Two parallel beams carry baskets from bath to bath. Four hooks on the beams lift each basket by two level handle rods that lie across the line. Heights are from the beam's top face, which is 40 mm wide.

- Rod: 12 mm diameter, axis at 48.5 mm when carried.
- A rod may lie up to 7 mm off along the line; the hook must centre it.
- On one beam the rod has two conical collars with 8 mm between them, up to 32 mm across. The hook enters that gap.
- The beam returns empty 55 mm lower, and must pass under rods and collars.
- Basket with work: 40 kg. If it rocks, two hooks carry it all, 200 N each.
- Starts and stops at about 0.5 m/s².
- Vapour from alkali and citric acid.
- 480 a year.

The collars leave 8 mm, so the hook is a single 5 mm plate with 1.5 mm of play on each side. It is 316, laser-cut, then tumbled and polished so that no burr scores the rods, and its foot is welded to the beam.

A 90 degree vee, 70 mm wide and 35 mm deep, catches a rod well beyond the 7 mm needed. Its flanks hold the rod up to 1 g sideways, far above 0.5 m/s². With the vee's floor at 40 mm, a 12 mm rod settles at 48.5 mm.

The tips stand at 75 mm. On the return, the collars' undersides are 48.5 - 16 + 55 = 87.5 mm above the beam, so 12 mm stays clear.

If 200 N lands at a tip, the arm's root at the vee's floor sees 200 N x 37 mm on a section of 5 x 21 mm: 20 MPa. The 48 mm foot gives length for the weld.

The part in FreeCAD (millimetres):

```python
"""Hook."""

import FreeCAD as App
import Part
from FreeCAD import Vector

BEAM_TOP = 1225
HOOK_TOP = 1300
HOOK_VEE = 35

top = HOOK_TOP - BEAM_TOP
points = [(-24, 0), (24, 0), (13, 20), (46, top), (HOOK_VEE, top), (0, top - HOOK_VEE), (-HOOK_VEE, top), (-46, top), (-13, 20)]
outline = Part.makePolygon([Vector(x, -2.5, z) for x, z in points + points[:1]])
hook = Part.Face(outline).extrude(Vector(0, 5, 0))

result = hook
Part.show(result)
```
